Datum: tether axis on a float's deck; x aft, y starboard, mm.
- Covers the middle of an open equipment bay and carries the deck units.
- Six M5 inserts in the deck at x -350, 8 and 366, y ±217.
- Units on hollow M24 x 1.5 studs, 20 long, with nuts 12 high underneath: mast (-85, 0), switch (60, -135), satellite aerial (60, 135), positioning receiver (300, -120). Seats are 34 to 90 across.
- A lifting lug, 56 long in x and 12 thick, comes up at (150, 0) with weld fillets round its foot.
- Panels begin at x -390 and x 405. The deck is flat to y ±236.
- Bay opening: 410 wide between the flat edges.
- An equipment box stands in the bay at x -332 to -124, y ±134. The screw heads on its lid are 34 below the deck's face, and loose 6 mm leads cross over them.
- Seas break on it with about 5 kPa. Sun and salt water.
- Lifts off for service.
- 30 a year.

A flat sheet will do, if it stands sun and salt and doesn't corrode against stainless nuts. I rout it from phenolic laminate and paint it. It is 6 mm thick, for the sake of the sag below. At 30 a year a moulded cover would not pay for its tool.

The sheet measures 775 x 460 mm, which leaves 10 mm to the panel at each end and keeps it on the flat of the deck. Across the 410 mm opening, 5 kPa would bend a plain strip 4 mm thick to about 40 MPa, which the laminate can take, but the strip would sag by some 50 mm. That is too much: the screw heads on the equipment box are only 34 mm down, so by this sum a 4 mm sheet would come 16 mm short of room, and strike the box and the leads over it. At 6 mm it sags by about 15 mm at 18 MPa, and stays 19 mm clear of the screw heads, which leaves room for the 6 mm leads. The sag is still to be tested. With 6 mm of sheet and a 12 mm nut, 2 mm of each stud is left over.

The four 24.5 mm holes pass the studs. The lug's window is 78 x 34 mm, so 11 mm remain on every side for its weld. Six 5.5 mm holes take the screws, and the outer corners are rounded to 20 mm.

CAD program (build123d, mm):

```python
"""Antenna deck."""

import math
from typing import NamedTuple
from build123d import *

DOWN = (0, 0, -1)
COARSE = {3: 0.5, 4: 0.7, 5: 0.8, 6: 1, 8: 1.25, 10: 1.5, 12: 1.75, 16: 2, 20: 2.5}
CLEAR = {3: 3.4, 4: 4.5, 5: 5.5, 6: 6.6, 8: 9, 10: 11, 12: 13.5, 16: 16.5, 24: 24.5}


class Holes(NamedTuple):
    """Like holes: their mouths, the way in, diameter and depth. kind: drill, ream or tap."""

    at: list
    way: tuple
    d: float
    depth: float
    kind: str = "drill"
    blind: bool = False
    fine: float = 0  # pitch of a fine thread
    lead: float = 0

    @property
    def pitch(self):
        return self.fine or COARSE[self.d]

    @property
    def pilot(self):
        return round(self.d - self.pitch + 0.01, 1) if self.kind == "tap" else self.d - 0.25 * (self.kind == "ream")

    @property
    def pilot_depth(self):
        return self.depth + (2.5 * self.pitch if self.blind and self.kind == "tap" else 0)


def grid(xs, ys):
    return [(x, y) for x in xs for y in ys]


def on(z, spots):
    return [(x, y, z) for x, y in spots]


EYE_X = 150
HATCH_X, HATCH_HALF, HATCH_T = (-380, 395), 230, 6  # 4 thick, it would sag onto the equipment box
HATCH_SCREWS = grid((-350, 8, 366), (-217, 217))
MAST_AT, SWITCH_AT, SATCOM_AT, GNSS_AT = (-85, 0), (60, -135), (60, 135), (300, -120)
STUD = 24
HATCH_HOLES = [Holes(on(HATCH_T, HATCH_SCREWS), DOWN, CLEAR[5], HATCH_T), Holes(on(HATCH_T, [MAST_AT, SWITCH_AT, SATCOM_AT, GNSS_AT]), DOWN, CLEAR[STUD], HATCH_T)]
EYE_WINDOW = (78, 34)


def outline(points):
    """A face through these corners; a third number rounds the corner."""
    runs = []
    for k, (x, y, *r) in enumerate(points):
        corner = Vector(x, y)
        a, b = ((Vector(*points[j % len(points)][:2]) - corner).normalized() for j in (k - 1, k + 1))
        if not r or not r[0]:
            runs.append([corner])
            continue
        half = math.radians(a.get_angle(b)) / 2
        reach, crown = r[0] / math.tan(half), r[0] / math.sin(half) - r[0]
        runs.append([corner + a * reach, corner + (a + b).normalized() * crown, corner + b * reach])
    edges = [Edge.make_three_point_arc(*run) for run in runs if len(run) == 3]
    edges += [Edge.make_line(a[-1], b[0]) for a, b in zip(runs, runs[1:] + runs[:1]) if (a[-1] - b[0]).length > 1e-6]
    face = Face(Wire(edges))
    return face if face.normal_at().Z > 0 else -face


def rect(x0, x1, y0, y1, r=0):
    return outline([(x0, y0, r), (x1, y0, r), (x1, y1, r), (x0, y1, r)])


def raise_(sketch, lo, hi, plane=Plane.XY, mode=Mode.ADD):
    """Extrudes a sketch, or several, from lo to hi along the plane's normal."""
    faces = sketch if isinstance(sketch, list) else [sketch]
    extrude([plane.offset(lo) * face for face in faces], hi - lo, dir=plane.z_dir, mode=mode)


def sink(sketch, lo, hi, plane=Plane.XY):
    raise_(sketch, lo, hi, plane, Mode.SUBTRACT)


def drill(*tables):
    for holes in tables:
        r, depth = holes.d / 2, holes.depth
        profile = [(r + holes.lead, 0), (r, holes.lead)] if holes.lead else [(r, 0)]
        profile += [(r, depth)]
        if holes.pilot_depth > depth:
            profile += [(holes.pilot / 2, depth), (holes.pilot / 2, holes.pilot_depth)]
        tip = holes.pilot_depth + 0.3 * holes.pilot * holes.blind
        tool = Solid.revolve(Plane.XZ * outline([*profile, (0, tip), (0, 0)]), 360, Axis.Z)
        add([Plane(at, z_dir=holes.way) * tool for at in holes.at], mode=Mode.SUBTRACT)


length, width = EYE_WINDOW
with BuildPart() as deck:
    raise_(rect(*HATCH_X, -HATCH_HALF, HATCH_HALF, 20), 0, HATCH_T)
    sink(Pos(EYE_X, 0, 0) * rect(-length / 2, length / 2, -width / 2, width / 2, 8), 0, HATCH_T)
    drill(*HATCH_HOLES)

result = deck.part
```
